Covers the rear half of a robot's forearm; a front half meets it on the middle plane. Measure down from the elbow end, on the forearm's axis.
- Top: meets a round cover 71 mm in diameter. Inside, a fixed bell 62 mm across reaches 37 down while the forearm turns round it.
- A frame plate lies behind, its outer face 32 from the axis, with an M3 thread 68 down.
- The wrist's roll axis is 186 down and runs fore and aft. The plate's end, 23 wide, holds a bearing there and must be covered. The hand rolls 50 degrees each way round it: stay within 18 mm of that axis, and elsewhere leave a radius of 38 free.
- A touch-sensing film, 0.8 thick plus 0.1 of glue, must lie flush on the outside. Its lead enters 22 to the side, 96 down.
- The drives inside need some air.
- 300 a year.

The touch film only works against a firm back, so the shell carries it in a recess 0.9 deep with 1.7 mm of nylon behind, 2.6 in all. A recess over a doubly curved surface, with bosses inside, is easy to print in PA12 powder and costly to mould for 300 a year.

At the wrist the shell is cut away to a radius of 39.5 round the roll axis. One horn runs down over the bearing and ends in a 16 mm radius about that same axis, so the hand passes it equally at every roll angle.

The room cut for the plate thins the nylon over it, to about 1 mm at the thinnest, along its sides. Square lower corners would leave only about 0.2 mm, which is too thin to print or to back the film. The plate's end is round, so the room's corners are rounded to 10 mm, which still clears the plate's edge by 0.5.

One sunk M3 screw holds the shell to the plate. Three 2.9 mm tapping screws join the front half, over pads that bridge the 0.5 mm seam. A 3 mm hole lets the film's lead in, and narrow slots on both flanks near the elbow let air through; the film stops short of them.

The part in FreeCAD (millimetres):

```python
"""Forearm rear shell."""

import math
import FreeCAD as App
import Part
from FreeCAD import Vector

FOREARM_SEAM, FOREARM = 62, 248  # from the elbow
WRIST_Z = FOREARM_SEAM - FOREARM
LIMB_WALL = 2.0
SEAM = 0.5
BOND = 0.1
FILM, TAIL_HOLE = 0.8, 3
RECESS = FILM + BOND
ARM_WALL = RECESS + 1.7
BOSS, BOSS_FLOOR = 10, 3
Y = Vector(0, 1, 0)
FAR = 400


def block(x0, x1, y0, y1, z0, z1):
    return Part.makeBox(x1 - x0, y1 - y0, z1 - z0, Vector(x0, y0, z0))


def rod(diameter, start, way, length):
    return Part.makeCylinder(diameter / 2, length, start, way)


def row(z, half, front, back, full=2.5):
    """A section, symmetric in x. full: 2 an ellipse, 6 nearly square."""
    return (z, half, front, back, full)


def rounded(last, depth, edge, least=0.16):
    """Rows that close a body beyond its last row: a barrel about x over depth (signed), its sides drawn in by edge."""
    z, half, front, back, full = last
    middle, rows = (front + back) / 2, []
    for degrees in (15, 30, 45, 58, 70, math.degrees(math.acos(least))):
        f, s = math.cos(math.radians(degrees)), math.sin(math.radians(degrees))
        rows.append((z + depth * s, half - edge * (1 - f), middle + (front - middle) * f, middle + (back - middle) * f, full))
    return rows


def even(rows, count):
    """Rows at even steps on curves through the given ones that never overshoot them."""
    steps = [math.hypot(b[0] - a[0], max(abs(v - u) for u, v in zip(a[1:4], b[1:4]))) ** 0.8 for a, b in zip(rows, rows[1:])]
    rates = [[(v - u) / h for u, v in zip(a, b)] for a, b, h in zip(rows, rows[1:], steps)]
    slopes = [rates[0], *([2 * p * q / (p + q) if p * q > 0 else 0 for p, q in zip(a, b)] for a, b in zip(rates, rates[1:])), rates[-1]]
    out = []
    for i in range(count):
        s, k = i * sum(steps) / (count - 1), 0
        while k < len(steps) - 1 and s > steps[k]:
            s, k = s - steps[k], k + 1
        t, h = s / steps[k], steps[k]
        out.append([(1 + 2 * t) * (1 - t) ** 2 * a + t * (1 - t) ** 2 * h * p + t * t * (3 - 2 * t) * b + t * t * (t - 1) * h * q
                    for a, b, p, q in zip(rows[k], rows[k + 1], slopes[k], slopes[k + 1])])
    return out


def quadrant(half, deep, full, count):
    """Points of a quarter section from the middle of its face to its flank, closer where it turns."""
    fine = [(half * math.sin(t) ** (2 / full), deep * abs(math.cos(t)) ** (2 / full)) for t in (math.pi / 4 * (1 - math.cos(math.pi * k / 120)) for k in range(121))]
    fine[-1] = (half, 0)
    lengths = [math.dist(a, b) for a, b in zip(fine, fine[1:])]
    turns = [0, *(math.atan2(a[1] - b[1], b[0] - a[0]) for a, b in zip(fine, fine[2:])), math.pi / 2]
    run = [sum(lengths[:k]) / sum(lengths) + 0.25 * t for k, t in enumerate(turns)]
    points = []
    for k in range(count + 1):
        s = run[-1] * k / count
        i = min(sum(r <= s for r in run), 120)
        f = (s - run[i - 1]) / (run[i] - run[i - 1])
        points.append(tuple(a + (b - a) * f for a, b in zip(fine[i - 1], fine[i])))
    return points


def section(z, half, front, back, full, count):
    """Points round a row."""
    middle = (front + back) / 2
    quarter = quadrant(half, back - middle, full, count)
    left = [(x, middle + y) for x, y in quarter] + [(x, middle - y) for x, y in quarter[-2::-1]]
    return [Vector(x, y, z) for x, y in left + [(-x, y) for x, y in left[-2:0:-1]]]


def body(rows, wall=0.0, ends=(0, 0), rings=20, count=6):
    """A smooth solid lofted upward through rows. With wall: the room inside it; ends moves its lower and upper face inward (an open end takes -1)."""
    rows = even(sorted(rows), rings)
    grid, wires = [section(*r, count) for r in rows], []
    for i, ring in enumerate(grid):
        points = []
        for j, p in enumerate(ring):
            along = grid[min(i + 1, rings - 1)][j] - grid[max(i - 1, 0)][j]
            normal = along.cross(ring[(j + 1) % len(ring)] - ring[j - 1]).normalize()
            q = p - normal * wall
            if i == 0:
                q.z = p.z + ends[0]
            elif i == rings - 1:
                q.z = p.z - ends[1]
            points.append(q)
        curve = Part.BSplineCurve()
        curve.interpolate(Points=points, PeriodicFlag=True, Parameters=[float(k) for k in range(len(points) + 1)])
        wires.append(Part.Wire(curve.toShape()))
    return Part.makeLoft(wires, True, False, False, 8)


def hollow(rows, wall, ends, outside, inside):
    """The wall of a body. outside: what is cut away; inside: what stays solid in its room (bosses, and the walls of those cuts)."""
    room = body(rows, wall, ends).cut(inside)
    return body(rows).cut([room, *outside])


def skin_recess(rows, region):
    return region.cut(body(rows, RECESS, (-1, -1)))


CLEARANCE = 3.4
COUNTERBORE = 6.5


def clearance(seats):
    holes = [rod(CLEARANCE, p, -Y, BOSS_FLOOR) for p in seats]
    return holes + [rod(COUNTERBORE, p, Y, 150) for p in seats]


def bosses(seats, diameter=BOSS):
    """Columns from the clamped face back to the cover's wall."""
    return [rod(diameter, p - Y * BOSS_FLOOR, Y, 150) for p in seats]


def columns(seats, diameter=BOSS):
    """Both, in one, for a printed cover."""
    return [rod(diameter, p + Y * 150, -Y, 300) for p in seats]


def pads(seats, diameter):
    """Bridge the seam between two columns, so that the screws come tight."""
    return [rod(diameter, p - Y * (BOSS_FLOOR - SEAM - 1), -Y, SEAM + 1) for p in seats]


FOREARM_IN = 27
FOREARM_PLATE_T = 5
CRANK_Z = -96
CRANK = 13
FOREARM_COVER_SCREWS = [Vector(0, FOREARM_IN + FOREARM_PLATE_T + BOSS_FLOOR, -68)]
FOREARM_SEAM_SCREWS = [Vector(x, BOSS_FLOOR - SEAM / 2, z) for x, z in ((-25, -62), (25, -62), (-21, -128))]
WRIST_ROW = row(WRIST_Z, 29, -36, 36, 2.9)
FOREARM_ROWS = [*rounded(WRIST_ROW, -33, 17, 0.4), WRIST_ROW, row(-145, 30.5, -35.5, 35, 2.9), row(-90, 36, -41, 38.5, 2.8), row(-28, 38, -46, 39, 2.5), row(-12, 37, -42, 38, 2.3), row(-SEAM, 35.5, -35.5, 35.5, 2)]
FOREARM_TAIL_X = 22
WRIST_OPENING = 39.5
HORN_HALF = 16
HORN_GAP = 27


def wrist_opening(more=0.0):
    """It leaves two horns, whose ends are round about the roll axis, so that the pitched hand rolls past them."""
    half = HORN_HALF - more
    a, b = Vector(-half, HORN_GAP, WRIST_Z), Vector(half, HORN_GAP, WRIST_Z)
    c, d = Vector(half, HORN_GAP, 0), Vector(-half, HORN_GAP, 0)
    end = Part.Arc(a, Vector(0, HORN_GAP, WRIST_Z - half), b)
    sides = [Part.LineSegment(b, c), Part.LineSegment(c, d), Part.LineSegment(d, a)]
    profile = Part.Wire([g.toShape() for g in [end, *sides]])
    horn = Part.Face(profile).extrude(Y * (FAR - HORN_GAP))
    opening = rod(2 * (WRIST_OPENING + more), Vector(0, -FAR, WRIST_Z), Y, 2 * FAR)
    return opening.cut([horn, horn.mirror(Vector(0, 0, 0), Y)])


def forearm_skinned():
    """All but the vent on each flank."""
    vents = block(-FAR, FAR, -21.2, 21.2, -14.2, 9)
    vents = vents.makeFillet(6.2, [e for e in vents.Edges if e.BoundBox.XLength > 1])
    return block(-60, 60, -60, 60, WRIST_Z - 29, 1).cut(vents)


def forearm_wall():
    passage = block(1.6 - HORN_HALF, HORN_HALF - 1.6, -FOREARM_IN - 1, FOREARM_IN + 1, WRIST_Z + 25, WRIST_Z + 45)
    rods = block(-CRANK - 4, CRANK + 4, -FOREARM_IN + 0.1, 1, WRIST_Z + 25, WRIST_Z + 45)
    # Round like the plates' ends: square corners would leave only 0.2 under the film
    plates = block(-12, 12, -FOREARM_IN - FOREARM_PLATE_T - 0.2, FOREARM_IN + FOREARM_PLATE_T + 0.2, WRIST_Z - 10, CRANK_Z)
    plates = plates.makeFillet(10, [e for e in plates.Edges if e.BoundBox.YLength > 1])
    tails = rod(TAIL_HOLE, Vector(FOREARM_TAIL_X, -FAR, CRANK_Z), Y, 2 * FAR)
    wall = hollow(FOREARM_ROWS, ARM_WALL, (LIMB_WALL, -1), [wrist_opening(), passage, rods, plates, tails], [wrist_opening(1.4), *bosses(FOREARM_COVER_SCREWS), *columns(FOREARM_SEAM_SCREWS, 9)])
    return wall.cut(skin_recess(FOREARM_ROWS, forearm_skinned()))


def forearm_vent():
    """On each flank, across the seam."""
    return [block(-FAR, FAR, y, y + 1.2, -11, -6) for y in range(2, 16, 3)]


front = block(-FAR, FAR, -FAR, SEAM / 2, -FAR, FAR).cut(pads(FOREARM_SEAM_SCREWS, 7))
shell = forearm_wall().cut([front, *forearm_vent(), *clearance(FOREARM_SEAM_SCREWS), *clearance(FOREARM_COVER_SCREWS)])

result = shell
Part.show(result)
```
